Thumb piece on the latch of a server power supply. The technician squeezes it toward a fixed handle about 40 mm away and pulls the unit out.
- It sits on the end of a spring steel strip 0.8 mm thick and 15 wide, with two 3 mm holes on the centre line, 4.5 and 11.5 mm from the free end. The strip widens to 26 mm at 15.5 mm from that end.
- Normal push 15 N; a hard squeeze may reach 60 N. It must not work loose or slide off.
- It moves about 7 mm toward the handle.
- A mains plug sits beside it, 17 mm from the strip's centre line.
- Orange right through, the colour for parts changed live; flame class V0; warm exhaust air.
- 200,000 a year.

A clipped-on tab could slide off the strip, so this one is moulded over it. Plastic flows through both 3 mm holes and ties the two faces together. PC-ABS V0 meets the flame class and is coloured in the mass, so wear does not show.

The pad is 18 x 20 mm, large enough for a thumb, and its edge stays 7 mm from the mains plug. At 4.4 mm thick it has 1.8 mm of plastic on each face of the strip, and 2.5 mm beyond its sides and free end, so the strip's narrow end is covered all round. The pad ends where the strip widens.

The strip lies in the mould's parting face, and both halves have 1° of draft away from it. The two outer corners are rounded to 4 mm.

CAD program (CadQuery, mm):

```python
"""Release tab.

x = 0 is the end face of the power supply, and +x runs into it. The strip (the leaf) has its free end at x = -24.5,
the middle of its thickness there at y = 61.6 and its centre line at z = 0. The handle lies toward -y.
"""

import cadquery as cq

W = 68
T = 1
DRAFT = 1
TAB_X = (-27, -9)
TAB_H = 20
TAB_T = 4.4
TAB_R = 4
LEAF_T, LEAF_X, LEAF_END_W = 0.8, (-24.5, 60), 15
JOGGLE_X, JOGGLE, KEY_HOLES, KEY_HOLE_D = -2, 5, (-13, -20), 3
LEAF_Y = W - T - LEAF_T / 2


def make_latch_leaf():
    """The flat end of the leaf, up to the joggle."""
    x0, x1 = LEAF_X[0], JOGGLE_X - JOGGLE
    return (
        cq.Workplane("XZ", origin=(0, LEAF_Y - JOGGLE, 0))
        .moveTo((x0 + x1) / 2, 0)
        .rect(x1 - x0, LEAF_END_W)
        .pushPoints([(x, 0) for x in KEY_HOLES])
        .circle(KEY_HOLE_D / 2)
        .extrude(LEAF_T / 2, both=True)
    )


face = cq.Sketch().rect(TAB_X[1] - TAB_X[0], TAB_H).vertices("<X").fillet(TAB_R).reset()

tab = (
    cq.Workplane("XZ", origin=(sum(TAB_X) / 2, LEAF_Y - JOGGLE, 0))
    .placeSketch(face)
    .extrude(TAB_T / 2, both=True, taper=DRAFT)
    .cut(make_latch_leaf())  # moulded over the leaf and through its two holes
)

result = tab
```
